Design the block that a valve actuator's output arm runs into at the end of its travel. The same block must serve at both ends. The arm stalls against it with 1.9 kN.

Measured from the output axis and from the top of the plate that carries the block:
- the plate has radial V grooves, 60°, 0.9 mm deep, every 2.5°, from radius 27.5 to 43;
- an M4 screw goes through a curved slot at radius 34.5 into a nut below;
- the arm's striking face is radial, reaches radius 42.5 and sweeps between 2 and 4.5 mm above the plate;
- the arm's round middle has a radius of 27.5;
- a hand lever passes 12 mm above the plate.

The fitter moves the block by slackening the screw, without taking it out. Damp air, -30 to 50 °C. 20,000 a year.

Ten teeth on the underside share the 1.9 kN, about 190 N each. They are 0.6 mm high, so 1¼ turns of the M4 screw, 0.875 mm, let the block lift clear and move on. They are cut slightly narrower than the grooves, with about 0.06 mm of play on each flank, so the block's flat underside rests on the plate.

Sintered steel suits this shape: the teeth, outline and hole all press in one direction, and no machining is needed. A zinc flake coat protects it, since a plating bath would leave acid in the pores.

The block spans 26° and both end faces are radial, so the arm meets either one squarely and one part serves both ends. It stands 5.5 mm above the plate, higher than the arm's striking face. Its inner face lies 28 mm out, clear of the arm's middle. The 4.4 mm hole takes the screw.

CAD program (FreeCAD, mm):

```python
"""End stop."""

import FreeCAD as App
import Part
from FreeCAD import Vector
from math import cos, radians, sin, tan


def polar(r, angle):
    return r * cos(radians(angle)), r * sin(radians(angle))


def paired(*points):
    """The points and their mirror images across the x axis."""
    return [*points, *((x, -y) for x, y in reversed(points))]


CEILING_Z = 52
SCALE_T = 2
SCALE_Z = CEILING_Z + SCALE_T
STOP_R = (28, 42.5)
STOP_SPAN = 26
STOP_TOP = 59.5
STOP_AT = 34.5
STOP_HOLE = 4.4
TOOTH_STEP, TOOTH_R, TOOTH_T, TOOTH_ANGLE = 2.5, (27.5, 43), 0.9, 60  # V grooves in the scale plate
STOP_TEETH, STOP_TOOTH_H = 10, 0.6


def prism(points, direction):
    """Extrudes a polygon of 3D points."""
    return Part.Face(Part.makePolygon([*points, points[0]])).extrude(direction)


def vee(depth):
    """A radial V along x, its point below z = 0."""
    half = depth * tan(radians(TOOTH_ANGLE / 2))
    x0, x1 = TOOTH_R
    return prism([Vector(x0, -half, 0), Vector(x0, 0, -depth), Vector(x0, half, 0)], Vector(x1 - x0, 0, 0))


tooth, height = vee(TOOTH_T - 0.1), STOP_TOP - SCALE_Z

# The outline over the full height, teeth included
corners = paired(polar(STOP_R[1], STOP_SPAN / 2), polar(STOP_R[0] + 0.8, STOP_SPAN / 2))
stop = prism([Vector(x, y, -STOP_TOOTH_H) for x, y in corners], Vector(0, 0, height + STOP_TOOTH_H))
upright = [e for e in stop.Edges if abs(e.Vertexes[0].Z - e.Vertexes[-1].Z) > 1]
stop = stop.makeFillet(1, upright)

# Below z = 0 only the teeth remain
first = -TOOTH_STEP * (STOP_TEETH - 1) / 2
teeth = [tooth.rotated(Vector(0, 0, 0), Vector(0, 0, 1), first + i * TOOTH_STEP) for i in range(STOP_TEETH)]
slab = Part.makeBox(20, 24, height + 1, Vector(25, -12, 0))
stop = stop.common(slab.multiFuse(teeth).removeSplitter())

hole = Part.makeCylinder(STOP_HOLE / 2, height + STOP_TOOTH_H + 2, Vector(STOP_AT, 0, -STOP_TOOTH_H - 1))
result = stop.cut(hole).removeSplitter()
Part.show(result)
```
